Behind the clear cover of a toy robot, a 50 mm colour disc turns at about 31 rpm, and this panel hides it except where its colours should show, while it carries the front bearing of the disc's spindle, a collar with a 3.2 mm shank. From the spindle axis on the body's front face, the disc's front lies 1.8 mm out, and the cover leaves a room 60.4 x 69.4 mm and 4.2 mm deep, centred 4.7 mm up, in which the collar needs 0.8 mm in front of the panel. The body's 1.5 mm wall has four upright slots, 1.0 x 4.4 mm, 28.35 mm to each side at 13.3 mm below and 20.7 mm above the axis; the yearly need is 200,000.

The panel has to be thin, flat and decorated, and its spindle hole must stay true to the body. Painted steel sheet of 0.25 mm, stamped and folded, does this.

It is a tray of 57.5 x 66 mm whose skirts stand its face 3 mm off the body. That leaves 0.95 mm between panel and disc, and 1.2 mm in front for the bearing collar. The corners are notched so that the four skirts fold without tearing.

Four windows of 9.5 mm sit on a 26 mm square round the spindle. Their farthest edge is 18.4 + 4.75 = 23.1 mm from the axis, inside the disc's 25 mm radius, so a window never shows past the disc. The spindle's collar has a 3.3 mm hole.

Two tabs on each side skirt, 4 mm wide, pass through the body's slots and are bent over behind the wall. They need no screws or cement.

The model, in CadQuery:

```python
"""Chest panel. The origin is the panel's middle, on the back of its face: 3.7 mm above the spindle axis and 2.75 mm in front of the body. y is up, z points away from the body."""

import cadquery as cq

WALL = 1.5
DISC_Z = 108
PANEL_W, PANEL_H, PANEL_D, PANEL_Z, TIN_T = 57.5, 66, 3, 111.7, 0.25
PANEL_TAB_Z = 17
PANEL_TAB_W = 4
WINDOW_D, WINDOW_PITCH = 9.5, 26
EYELET_SHANK_D = 3.2
TAB_L = 1.6
TAB_R = 0.1

bend = 2 * TIN_T
skirt_z = TIN_T - PANEL_D  # the skirt's free edge


def channel(width, length):
    """A strip of the face along y, with a skirt bent down on either side of its width."""
    inside = (
        cq.Workplane("XY", origin=(0, 0, skirt_z))
        .rect(width - 2 * TIN_T, length)
        .extrude(PANEL_D - TIN_T)
        .edges("|Y and >Z")
        .fillet(bend - TIN_T)
    )
    return (
        cq.Workplane("XY", origin=(0, 0, skirt_z))
        .rect(width, length)
        .extrude(PANEL_D)
        .edges("|Y and >Z")
        .fillet(bend)
        .cut(inside)
        .edges("|X and <Z")
        .fillet(0.3)
    )


def tab():
    """A tab on the right skirt, bent outward behind the wall."""
    neck = WALL - TAB_R
    return (
        cq.Workplane("XZ", origin=(PANEL_W / 2 - TIN_T, 0, skirt_z))
        .lineTo(0, -neck)
        .tangentArcPoint((TIN_T + TAB_R, -TIN_T - TAB_R))
        .line(TAB_L, 0)
        .line(0, TIN_T)
        .line(-TAB_L, 0)
        .tangentArcPoint((-TAB_R, TAB_R))
        .lineTo(TIN_T, 0)
        .close()
        .extrude(PANEL_TAB_W / 2, both=True)
        .edges("|Z and >X")
        .fillet(0.6)
    )


# the two channels cross, which leaves the corner reliefs
sides = channel(PANEL_W, PANEL_H - 2 * bend - 2 * TIN_T)
ends = channel(PANEL_H, PANEL_W - 2 * bend - 2 * TIN_T).rotate((0, 0, 0), (0, 0, 1), 90)
panel = sides.union(ends)

for y in (-PANEL_TAB_Z, PANEL_TAB_Z):
    right = tab().translate((0, y, 0))
    panel = panel.union(right).union(right.mirror("YZ"))

holes = (
    cq.Workplane("XY", origin=(0, DISC_Z - PANEL_Z, 0))
    .circle(EYELET_SHANK_D / 2 + 0.05)
    .rarray(WINDOW_PITCH, WINDOW_PITCH, 2, 2)
    .circle(WINDOW_D / 2)
    .extrude(TIN_T)
)

result = panel.cut(holes)
```
